Each pedestal of the robot's table needs a wall toward the knee space. It closes the cupboard and takes the ends of the table's cross members. With two per table, that makes 120 a year.

Heights are from the floor, y is from the middle of the depth, front negative.
- Two 30 mm square posts stand with their facing sides at y ±225, from 80 to 847 mm. The table top lies at 847.
- Behind the posts, 30 mm from their knee-side faces, stands the cupboard's sheet shell, from 40 to 847 mm. It is open toward the knee space between y ±240. The cupboard's floor has its top at 46 mm.
- These members all end in the plane of the posts' knee-side faces: two 40 mm square rails, centred at y ±200, directly under the top; a 20 x 50 mm brace at y 15 to 35, centred at 440 mm; and a 2 mm knee panel. The panel drops at y 35 and slopes forward to y -250, so it also crosses the front post.

One instrument foot can put 1,600 N on a rail, 98 mm from the end of its 1,300 mm length. The room is a dry laboratory.

Rails, brace and knee panel all end in one plane, so the wall must offer them a flat face there. I use a sheet of 2 mm steel DC01, laser-cut, folded twice at its foot, welded in and powder-coated with the table. Its flat face is 450 mm wide and runs from the first fold, at 82 mm, up to the table top.

It stands between the posts, flush with their knee-side faces. Laid over the posts it would put a 2 mm step under the knee panel, which crosses from the sheet to the front post. Flush, the panel's end is one straight cut.

The rails don't touch the posts: 5 mm of sheet lies between. The worst rail end brings 1,600 x 1,202 / 1,300 = 1,480 N. If only the 40 mm high strip beside the post carried it, the shear would be 1,480 / (40 x 2) = 19 MPa, which mild steel bears easily.

Welded along both posts, the sheet also keeps them from leaning forward or back. It needs no holes.

The folds close the cupboard at the bottom. A flat sheet that ended with the posts, at 80 mm, would stop 34 mm above the cupboard's floor and leave a slot 480 mm wide there. So the sheet folds back under the posts' ends, then down to 40 mm, level with the shell's lower edge. This foot is 479 mm wide, which also closes the corners under the posts. It starts 10 mm behind the posts' knee-side faces, clear of the first fold.

The foot's leg stands in the shell's opening, with 0.5 mm of play at each end. Laid on the shell's face, it would leave a 2 mm slit, since the floor's edge lies behind the shell's sheet. In the opening it meets that edge, and is welded to it, to the shell and to the posts.

The part in build123d (millimetres):

```python
"""Pedestal side."""

from build123d import *

SKIN = 2
PLATE = 3


def pm(size, middle=0):
    return middle - size, middle + size


TABLE_H = 850
UNDER = TABLE_H - PLATE
PED_IN = 680
PED_Z = 40
POST = 30
POST_Y = 240
POST_Z = 80
KNEE_X = PED_IN - POST
PLAY = 0.5  # between the foot and the shell, at each end
NOTCH = 10  # keeps the wider foot clear of the first fold


def block(xs, ys, zs, r=0, mode=Mode.ADD):
    """Extrudes a rectangle, its corners rounded by r, between the given limits."""
    size = abs(xs[1] - xs[0]), abs(ys[1] - ys[0])
    with BuildSketch(Plane((sum(xs) / 2, sum(ys) / 2, zs[0]))) as plan:
        RectangleRounded(*size, r) if r else Rectangle(*size)
    extrude(plan.sketch, zs[1] - zs[0], mode=mode)


def prism(plane, points, depth, mode=Mode.ADD):
    """Extrudes an outline; a third number rounds its corner."""
    with BuildSketch(plane) as outline:
        Polygon(*[p[:2] for p in points], align=None)
        for u, v, r in [p for p in points if len(p) == 3]:
            fillet(outline.vertices().sort_by_distance((u, v))[0], r)
    extrude(outline.sketch, depth, dir=plane.z_dir, mode=mode)


with BuildPart() as side:
    half, low, back = POST_Y - PLAY, POST_Z - SKIN, PED_IN + SKIN
    # the sheet folds back under the posts, then down to the cupboard's floor
    prism(Plane.XZ.offset(-half), [(KNEE_X, UNDER), (KNEE_X, low, 2 * SKIN), (PED_IN, low, SKIN), (PED_IN, PED_Z), (back, PED_Z),
                                   (back, POST_Z, 2 * SKIN), (KNEE_X + SKIN, POST_Z, SKIN), (KNEE_X + SKIN, UNDER)], 2 * half)
    for y in pm(POST_Y):  # room for the posts
        block(pm(NOTCH, KNEE_X), pm(POST / 2, y), (low - 1, UNDER), mode=Mode.SUBTRACT)

result = side.part
```
